A vertical spit with 60 kg of meat turns in a hub. This part closes the hub from below and holds the lower bearing, which carries all the weight. It comes off when the drive belt is changed.

Datum: the hub's lower face, z = 0, on the spit's axis.
- Hub: 78 mm outside, 62 mm bore. One side is cut open 61.6 mm wide for the belt, so the bore wraps barely more than half round.
- Threads in its face: four M4 on a 70 mm circle, at 35 and 100 degrees to each side of the direction away from the opening. A dowel stands on the same circle at 0 degrees: a 4 mm grooved pin, ISO 8740, about 4.25 mm over its ridges.
- Bearing: 25 × 47 × 12 mm. A pulley rests on its inner ring at z = 8. The shaft ends at z = −4.5.
- Loads: 630 N down, about 300 N toward the opening.
- A tray wall passes underneath at z = −22.
- Fat and washing water. 150 a year.

Weight and belt pull both end in this piece, so seat and spigot must share one axis. I turn them in one chucking from 304 stainless bar.

The bearing stands on a ledge 3 mm wide at z = −4; 630 N gives about 1.5 MPa there. Its seat is 47.02 mm, an easy fit. Around it a spigot of 61.94 mm rises 8 mm into the hub's bore and centres the cap.

The belt pulls toward the open side, where the bore hardly holds the spigot. The dowel enters a hole in the flange and blocks that way. The hole is 4.4 mm. One of 4.1 mm would be about 0.15 mm too small for the pin's ridges, and the cap would jam on it at each belt change. With 4.4 mm the cap can shift about 0.08 mm before the dowel stops it. At 300 N the dowel's shear stress is 24 MPa.

The flange is 78 mm across and 6 mm thick, with 4.5 mm holes for four M4 screws. The two next to the opening lie nearest the axis line and take about 260 N each. A closed 3 mm floor keeps washing water out and stays 1.5 mm below the shaft. The cap ends at z = −9, well above the tray.

The model, in FreeCAD:

```python
"""Hub cap. The hub's lower face, z = 0 in the brief, lies at z = HUB_Z0 = 122 here; the hub's opening faces -X."""

from math import cos, radians, sin

import FreeCAD as App
import Part
from FreeCAD import Vector

CLEAR = {3: 3.4, 4: 4.5, 5: 5.5, 6: 6.6, 8: 9.0}  # ISO 273 clearance holes
BEARING_PLAY = 0.02
HUB_D = 78
HUB_BORE = 62
HUB_Z0 = 122
HUB_SEAT_D = 47 + BEARING_PLAY
CAP_Z0 = 113
CAP_FLOOR_Z = 116
LOWER_BEARING_Z = 118
HUB_PCD = (HUB_D + HUB_BORE) / 2
HUB_SCREWS, HUB_DOWEL = [(HUB_PCD / 2 * cos(radians(a)), HUB_PCD / 2 * sin(radians(a))) for a in (-100, -35, 35, 100)], (HUB_PCD / 2, 0)
Z = Vector(0, 0, 1)


def rounds(d, start, end, points=((0, 0),)):
    """Cylinders along Z."""
    return [Part.makeCylinder(d / 2, end - start, Vector(x, y, start)) for x, y in points]


def turned(profile):
    """A profile of (radius, z) revolved about Z."""
    points = [Vector(r, 0, z) for r, z in profile]
    face = Part.Face(Part.makePolygon(points + points[:1]))
    return face.revolve(Vector(0, 0, 0), Z, 360)


HUB_CAP = [(0, CAP_Z0), (27, CAP_Z0), (28, CAP_Z0 + 1), (28, HUB_Z0 - 6), (HUB_D / 2, HUB_Z0 - 6), (HUB_D / 2, HUB_Z0), (HUB_BORE / 2 - 0.03, HUB_Z0),
           (HUB_BORE / 2 - 0.03, LOWER_BEARING_Z + 11.5), (HUB_BORE / 2 - 0.5, LOWER_BEARING_Z + 12), (24, LOWER_BEARING_Z + 12),
           (HUB_SEAT_D / 2, LOWER_BEARING_Z + 11.5),
           (HUB_SEAT_D / 2, LOWER_BEARING_Z), (20.5, LOWER_BEARING_Z), (20.5, CAP_FLOOR_Z), (0, CAP_FLOOR_Z)]

cap = turned(HUB_CAP)
cap = cap.cut(rounds(CLEAR[4], HUB_Z0 - 6, HUB_Z0, HUB_SCREWS))
cap = cap.cut(rounds(4.4, HUB_Z0 - 6, HUB_Z0, [HUB_DOWEL]))  # slides over the grooved pin's ridges, about 4.25

result = cap
Part.show(result)
```
